- The tube holds a boat of coating powder under vacuum while the powder is warmed to vapour, at 90 to 175 °C.
- Positions run along its axis from the loading end, x = 0. A door flange receives that end in a socket of 101.8 mm bore, from x = 0 to 4. A reducer 101.6 mm outside adjoins the far end at x = 420. Both bores will be matched to the tube.
- Three band heaters of 101.6 mm bore, each 130 mm long, close round it from x = 18, 153 and 288.
- The half-round boat, 96 mm wide, slides in through the flange and lies from x = 28 to 348.
- Air presses on the outside with 0.101 MPa.
- A furnace beyond the reducer reaches 700 °C before the bands switch on. Until then the powder must stay below 75 °C, so little heat may travel along the wall.
- 25 are needed a year.

The hard part is a wall that holds vacuum yet carries little furnace heat to the powder. I use plain 304 tube, 101.6 × 2.1 mm, sawn to 420 mm and passivated after welding.

- **Diameter:** 101.6 mm fits the bands and the socket. The bore of 97.4 mm leaves the boat 1.4 mm of play.
- **Strength:** air stresses the wall by 0.101 × 50.8 / 2.1 = 2.4 MPa. A long tube would buckle at about 2 × 180,000 / 0.91 × (2.1 / 99.5)³ = 3.7 MPa, far above the 0.1 MPa that acts.
- **Heat:** the metal section is π × 99.5 × 2.1 = 656 mm². A 4 mm wall would have 1,226 mm² and conduct nearly twice as much toward the boat, for strength that isn't needed.
- **Shape:** there are no holes or steps. The bands lie flat on the outside, the boat slides freely, and the only seams to weld are at the two ends.

The part in CadQuery (millimetres):

```python
"""Vaporizer tube. Its axis is z here: the brief's x = 0, the loading end, lies on z = 0."""

import cadquery as cq

VAPORIZER_D = 101.6
VAPORIZER_WALL = 2.1
VAPORIZER_L = 420

d = VAPORIZER_D
wall = VAPORIZER_WALL
length = VAPORIZER_L

result = (
    cq.Workplane("XY")
    .circle(d / 2)
    .circle(d / 2 - wall)
    .extrude(length)
)
```
